In the middle of a 500 A welding torch, one live part joins the removable neck to the power cable and passes gas and a 4.5 mm wire liner. Depths are from its front face, where the neck's shoulder seats. The neck has a shank 13.97 mm across, 36 mm long, then a 9.95 mm pilot, 7 mm long, with an O-ring. A 3 mm pin at depth 4 must key it. An M6 set screw presses it home with 4.2 kN; the screw leans 30 degrees and enters a 24 mm circle at depth 15.5. Seen from the front, it stands 90 degrees anticlockwise from the pin. At the rear, a 60 degree cone on the cable is drawn in with 6 kN by an M20 × 1.5 nut, at 25 N m. The part is bonded in an insulating sleeve of 24.1 mm bore, which narrows to 21.1 mm across flats at depth 32, one flat on the pin's side. Make 1,500 a year.

Current, gas and the neck's alignment all pass through here, so it is one piece of C360 brass, turned with the neck's bores in one pass.

The front bore is 14 mm to depth 36.5. It steps to 11 mm and tapers to 10 mm for the pilot, so the O-ring isn't cut on an edge, and runs on at 8 mm for gas and liner. The outside is 24 mm, leaving a 5 mm wall. The leaning M6 screw gets nearly five pitches of thread in it.

At depth 32 a shoulder and two flats, 21 mm across, sit in the sleeve and hold against the nut's 25 N m.

The rear has the M20 × 1.5 thread and a 60 degree seat, 16 mm at its mouth. A relief groove of 17.7 mm ends the thread. The 6 kN doesn't load it, since nut and cone press against each other behind it. It carries the nut's twist: round the pilot's 10 mm bore, 25 N m on 978 mm³ gives at most 26 MPa.

The model, in CadQuery:

```python
"""Inner body. Its front face is at z = 0, and depths run toward -Z.

Heights named _Z count from a plane 44 mm in front of that face.
"""

from math import cos, radians, sin, tan
import cadquery as cq

PIN_PRESS = 0.02


def cone(d, to, angle):
    """Length of a cone of that included angle between two diameters."""
    return (d - to) / 2 / tan(radians(angle / 2))


PLUG_Z = -26
PLUG_HEAD = 18
SHANK_D, SHANK_L, PILOT_D, PILOT_L = 14, 36, 10, 7
PIN_D = 3
PIN_Z = -48
LOCK_SCREW = 6
LOCK_Z = -54
LOCK_TILT = 30
LOCK_DEEP = 18
BODY_D = 43
CORE_Z, CORE_D, CORE_L, CORE_SHOULDER, CORE_BORE = PLUG_Z - PLUG_HEAD, 24, 52, 32, 8
CORE_NECK_D, CORE_NECK_L, CORE_FLATS = 23, 8, 21
UNION_THREAD = 20
UNION_CONE = 60
UNION_MOUTH = 16
CORE_RELIEF = (17.7, CORE_SHOULDER + CORE_NECK_L, 2.5)
CORE_OUT = [(CORE_D, 0, 0.3), (CORE_D, CORE_SHOULDER), (CORE_NECK_D, CORE_SHOULDER), (CORE_NECK_D, CORE_RELIEF[1], 0.5),
            (UNION_THREAD, CORE_RELIEF[1]), (UNION_THREAD, CORE_L, 1)]
SEAT_STEP, SEAT_FLOOR = SHANK_L + 0.5, SHANK_L + PILOT_L + 0.5
CORE_SEAT = [(SHANK_D, 0, 0.4), (SHANK_D, SEAT_STEP), (PILOT_D + 1, SEAT_STEP), (PILOT_D, SEAT_STEP + 1.3), (PILOT_D, SEAT_FLOOR), (CORE_BORE, SEAT_FLOOR)]
CORE_IN = [*CORE_SEAT, (CORE_BORE, CORE_L - cone(UNION_MOUTH, CORE_BORE, UNION_CONE)), (UNION_MOUTH, CORE_L)]


def contour(rows, face):
    """The rows with their chamfers drawn out. face: -1 for an outside, 1 for a bore."""
    ends = [(rows[0][0] + face, rows[0][1]), *rows, (rows[-1][0] + face, rows[-1][1])]
    corners = []
    for before, (d, depth, *size), after in zip(ends, rows, ends[2:]):
        if not size:
            corners.append((d, depth))
            continue
        for other in (before, after):
            way = cq.Vector((other[0] - d) / 2, other[1] - depth, 0).normalized() * size[0]
            corners.append((d + 2 * way.x, depth + way.y))
    return corners


def section(outside, bore):
    """Half section of a turned piece."""
    points = contour(outside, -1) + contour(bore, 1)[::-1]
    return cq.Workplane("XZ").polyline([(d / 2, -depth) for d, depth in points]).close()


def groove(d, start, wide):
    """What an outside groove takes away: diameter, from, wide."""
    return cq.Workplane("XY", origin=(0, 0, -start)).circle(d).circle(d / 2).extrude(-wide)


flats = (
    cq.Workplane("XY", origin=(0, 0, -CORE_SHOULDER))
    .pushPoints([(-CORE_FLATS, 0), (CORE_FLATS, 0)])
    .rect(CORE_FLATS, 2 * CORE_D)
    .extrude(-CORE_NECK_L)
)

pin_hole = (
    cq.Workplane("YZ", origin=(-CORE_D / 2, 0, PIN_Z - CORE_Z))
    .circle((PIN_D - PIN_PRESS) / 2)
    .extrude(CORE_D / 2)
)

# The lock screw's depth counts from the torch's 43 mm outside.
lock_plane = cq.Plane(
    origin=(0, -BODY_D / 2, LOCK_Z - CORE_Z),
    xDir=(1, 0, 0),
    normal=(0, cos(radians(LOCK_TILT)), -sin(radians(LOCK_TILT))),
)
lock_hole = cq.Workplane(lock_plane).circle(LOCK_SCREW / 2).extrude(LOCK_DEEP + 1)

result = (
    section(CORE_OUT, CORE_IN)
    .revolve(360, (0, 0, 0), (0, 1, 0))
    .cut(groove(*CORE_RELIEF))
    .cut(flats)
    .cut(pin_hole)
    .cut(lock_hole)
)
```
